Two of these hold the load of a ball screw actuator when the power is off, one for push and one for pull.

1. Each lies between a brake hub and a fixed, flat steel face, 4 mm apart.
2. Hub face: 30.2 mm outside, 12.1 mm bore, with four 4 mm holes, 3 mm deep, on radius 10.5. The disc must turn with the hub and slide on the steel.
3. A 12 mm journal passes through; the cup round the disc has a 44.9 mm bore.
4. Thrust 6.8 kN, or 9.6 kN if the arm jams. At 6.8 kN the screw's back torque is 4.9 N m, and the disc must exceed it with friction of 0.08 to 0.11.
5. It slides at 150 rpm while the load is lowered, in grease.
6. 8,000 a year.

Torque grows with radius, so the disc nearly fills the cup: 44 mm outside, 13 mm bore. With even pressure the friction radius is about 15.7 mm, and 6,800 × 15.7 × 0.08 = 8.5 N m against 4.9. The pressure is about 5 MPa.

The disc stands 6.9 mm beyond the hub's face. The pressure there may be lower, so the torque has to be proved by test.

Four pegs, 3.8 mm across and 2.5 mm long, centre the disc and drive it. At 9.6 kN and 0.11 friction each carries 16,600 / (4 × 10.5) = 395 N, or 35 MPa in shear. Four radial grooves, 1.5 mm wide and 0.8 mm deep, feed grease to the sliding face. They lie between the pegs, so no section loses strength twice.

It is sintered bronze soaked in oil. At 8,000 a year the punches form pegs and grooves in one pressing, with no machining.

The model, in OpenSCAD:

```openscad
// Friction disc. Porous bronze, soaked in oil; radial grooves feed grease to its sliding face.

$fn = 96;

LINING_D = 44;
LINING_BORE = 13;
LINING_T = 4;
PEGS = 4;
PEG_D = 3.8;
PEG_R = 10.5;
PEG_L = 2.5;
// the cup is packed with 9 g of wet-brake grease, NLGI 1, with no solid lubricant
GREASE_WAYS = 4;
GREASE_WAY_W = 1.5;
GREASE_WAY_DEEP = 0.8;
GREASE_WAY_TAPER = 10;

eps = 0.01;

module disc() {
    linear_extrude(LINING_T)
        difference() {
            circle(d = LINING_D);
            circle(d = LINING_BORE);
        }
}

module pegs() {
    for (i = [0 : PEGS - 1])
        rotate(i * 360 / PEGS)
            translate([PEG_R, 0, LINING_T - eps])
                cylinder(d = PEG_D, h = PEG_L + eps);
}

module ways() {
    bottom = GREASE_WAY_W / 2 + eps * tan(GREASE_WAY_TAPER);
    top = GREASE_WAY_W / 2 - GREASE_WAY_DEEP * tan(GREASE_WAY_TAPER);

    for (i = [0 : GREASE_WAYS - 1])
        rotate(180 / GREASE_WAYS + i * 360 / GREASE_WAYS)
            translate([LINING_D / 3, 0, 0])
                rotate([90, 0, 90])
                    linear_extrude(LINING_D / 2, center = true)
                        polygon([
                            [-bottom, -eps],
                            [bottom, -eps],
                            [top, GREASE_WAY_DEEP],
                            [-top, GREASE_WAY_DEEP]
                        ]);
}

difference() {
    union() {
        disc();
        pegs();
    }
    ways();
}
```
